- Side wall of a small robot arm's turret. It holds the servo that lifts the upper arm. 150 a year, used indoors.
- Datum: x to the rear from the turning axis, z up from the bench.
- Turret floor: z = 49 to 57. A tongue 18 mm wide, centred on x = 0, sticks out 3 mm from its edge. M4 nuts sit in that edge at x = ±17, z = 53.
- Servo: shaft at (-21, 107), case sloping 35° down to the rear. Case 40.5 × 20 mm, its centre 10.25 mm from the shaft; ear holes on 48 × 10 mm. A rib under each ear reaches about 25 mm from the case's centre.
- Tail rail on the inner face: M3 holes at (37, 75) and (37, 85).
- Levelling rod: M3 pin at (13, 129.5), pulled or pushed with 17 N.
- The servo's lead returns inside near (22, 75), with a plug 7.8 × 2.6 mm in section.
- Servo stall: 1.27 N m.

Everything this wall joins lies in one plane, so it is a flat plate, laser-cut from 3 mm acrylic with no tooling.

The outline is a taut line round the points that carry load: 21.5 mm radius at the shaft, 7 mm at the rod's pin, 5.5 mm at the rail screws. The pin keeps 5.4 mm of acrylic round its 3.2 mm hole.

An 18.25 mm notch, open at the foot, drops over the floor's tongue and rests on it at z = 57. The weight goes through that edge, and the M4 screws clamp the wall against the floor.

The servo window is 41 × 20.5 mm, with a 3.2 mm notch at each end for the ribs, so the ears lie flat. Four 3.4 mm holes take the ear screws; no thread is cut in the acrylic, which would crack.

The lead's hole is 9 mm, because the plug measures 8.2 mm across its corners. A further 10 mm hole lies below the rod's pin.

The part in OpenSCAD (millimetres):

```openscad
/*
Far cheek. Rises to the anchor of the rear levelling rod.

Drawn lying flat: x and y here are the brief's x and z, from the same origin; the thickness runs along z, from the outer face at 0.
*/

$fn = 96;

SHEET = 3;
RING_SHEET = 5;
FLOOR_SHEET = 8;
M3_PIVOT = 3.2;
M3_HOLE = 3.4;
M4_HOLE = 4.4;
PLAY = 0.25;                                 // of a tab in its slot
STANDOFF = 12;
SERVO_L = 40.5;
SERVO_W = 20;
SERVO_NOSE = 10;
SERVO_MID = SERVO_L / 2 - SERVO_NOSE;
EAR_SPAN = 54;
EAR_HOLES = [48, 10];
RIB = 1.6;
HUB_H = 12;
FLOOR_SCREW = 17;
TENON = 18;                                  // carries each cheek
BASE_Z = STANDOFF;
HUB_Z = BASE_Z + SHEET;
BEARING_Z = HUB_Z + HUB_H;
RING_Z = BEARING_Z - RING_SHEET;
FLOOR_Z = RING_Z + 3 * RING_SHEET + STANDOFF;
FLOOR_MID = FLOOR_Z + FLOOR_SHEET / 2;
SHOULDER = [-21, 107];
SERVO_SLANT = -35;
CHEEK_R = 21.5;
CHEEK_FOOT = [20, 51];
CHEEK_CORNER = 3;
RAIL_SCREWS = [[37, 75], [37, 85]];
RAIL_LOBE = 5.5;
LEAD_HOLE = [22, 75];
LEAD_HOLE_D = 9;
FAR_HOLE = [14, 115];
FAR_HOLE_D = 10;
ANCHOR_R = 7;
ROCKER_X = 34;
ROCKER_Z = 22.5;

ANCHOR = SHOULDER + [ROCKER_X, ROCKER_Z];
EAR_POINTS = [for (i = [-1, 1], j = [-1, 1]) [SERVO_MID + i * EAR_HOLES[0] / 2, j * EAR_HOLES[1] / 2]];

module holes(d, points) {
    for (p = points)
        translate(p) circle(d = d);
}

// Standard servo: window 41 x 20.5, notches for the ears' ribs, four holes on 48 x 10.
module servo_window() {
    translate([SERVO_MID, 0]) {
        square([SERVO_L + 0.5, SERVO_W + 0.5], center = true);
        square([EAR_SPAN - 4, 2 * RIB], center = true);
    }
    holes(M3_HOLE, EAR_POINTS);
}

module cheek_cutouts() {
    translate([0, FLOOR_MID - FLOOR_SHEET / 2])
        square([TENON + PLAY, 2 * FLOOR_SHEET], center = true);
    holes(M4_HOLE, [[-FLOOR_SCREW, FLOOR_MID], [FLOOR_SCREW, FLOOR_MID]]);
    holes(M3_HOLE, RAIL_SCREWS);
    holes(LEAD_HOLE_D, [LEAD_HOLE]);
    translate(SHOULDER) rotate(SERVO_SLANT) servo_window();
}

module cheek_outline() {
    hull() {
        translate(SHOULDER) circle(CHEEK_R);
        for (side = [-1, 1])
            translate([side * CHEEK_FOOT[0], CHEEK_FOOT[1]]) circle(CHEEK_CORNER);
        for (p = RAIL_SCREWS)
            translate(p) circle(RAIL_LOBE);
        translate(ANCHOR) circle(ANCHOR_R);
    }
}

module cheek() {
    linear_extrude(SHEET)
        difference() {
            cheek_outline();
            cheek_cutouts();
            holes(M3_PIVOT, [ANCHOR]);
            holes(FAR_HOLE_D, [FAR_HOLE]);
        }
}

cheek();
```
